A drone's motor mount sits on top of a carbon tube and is pulled down by clamps from below. Design the clamp. Datum: the tube's axis at the middle of the clamp, x along the tube, z up.

- Tube 12 mm outside, thin-walled, so the squeeze must be limited by the shape and not by the student's wrist.
- The mount's underside is at z = 3.2 on both sides of the tube. Two M3 x 12 screws come down through it at y = ±9.7 and end at z = -1.6.
- A 2.5 mm locating pin stands through the tube on the z axis and ends at z = -7. It must not drop out.
- Two clamps share 7 N of lift and 0.11 N m of motor torque, plus the jolts of falls from 1 m.
- It is taken off and refitted many times.
- 40 pieces a year.

A thin tube can be crushed by an eager screwdriver, so the clamp needs a stop. I make it a stirrup, a half ring 2.5 mm thick and 7 mm wide, with a lug on each side. Its top faces lie at z = 2.8, 0.4 mm below the mount. The screws bend the ring round the tube until those faces meet the mount, and then it squeezes no further.

That bending calls for a tough material without weak layers: PA12, sintered. Repeated refitting would wear threads cut in nylon, so each lug takes a 4 mm long brass M3 insert, flush with its top. The lugs taper from 7 mm to 5 mm at the bottom, at z = -9.5.

The pin enters a 2.7 mm blind hole that ends at z = -7.2. The 1.3 mm of ring below it keeps the pin in.

The part in build123d (millimetres):

```python
"""Motor clamp. A stirrup under the tube. Its screws bend it round the tube until its inserts meet the mount's underside (CRADLE_Z), which sets the squeeze."""

from build123d import *

TUBE_D = 12
TUBE_R = TUBE_D / 2
INSERT_D, INSERT_L, INSERT_WAY = 4, 4, 3.2
LEAD_IN = 0.5
CLAMP_Y = 9.7
CLAMP_T, CLAMP_WALL, CLAMP_GAP = 7, 2.5, 0.4
CLAMP_WAIST, CLAMP_FOOT, CLAMP_TIP = -3, -9.5, 5  # its lugs taper from this height to that one
CRADLE_Z = 3.2
MOTOR_PIN_Z = -7
PIN_ROOM = 2.7
PIN_END = 0.2
ON = (Align.CENTER, Align.CENTER, Align.MIN)
UNDER = (Align.CENTER, Align.CENTER, Align.MAX)

top = CRADLE_Z - CLAMP_GAP
with BuildPart() as stirrup:
    with BuildSketch(Plane.XY.offset(CLAMP_WAIST)):
        SlotCenterToCenter(2 * CLAMP_Y, CLAMP_T, rotation=90)
    extrude(amount=top - CLAMP_WAIST)
    with Locations((0, -CLAMP_Y, CLAMP_FOOT), (0, CLAMP_Y, CLAMP_FOOT)):
        Cone(CLAMP_TIP / 2, CLAMP_T / 2, CLAMP_WAIST - CLAMP_FOOT, align=ON)
    with BuildSketch(Plane.YZ):
        Circle(TUBE_R + CLAMP_WALL)
        Rectangle(4 * TUBE_D, TUBE_D, align=(Align.CENTER, Align.MIN), mode=Mode.SUBTRACT)
    extrude(amount=CLAMP_T / 2, both=True)
    with BuildSketch(Plane.YZ):
        Circle(TUBE_R)
        Polygon((TUBE_R, 0), (TUBE_R + LEAD_IN / 2, top), (-TUBE_R - LEAD_IN / 2, top), (-TUBE_R, 0), align=None)
    extrude(amount=CLAMP_T, both=True, mode=Mode.SUBTRACT)
    with Locations((0, -CLAMP_Y, top), (0, CLAMP_Y, top)):  # seats of the inserts
        CounterBoreHole(INSERT_WAY / 2, INSERT_D / 2, INSERT_L + 1)
    Cylinder(PIN_ROOM / 2, PIN_END - MOTOR_PIN_Z, align=UNDER, mode=Mode.SUBTRACT)

result = stirrup.part
```
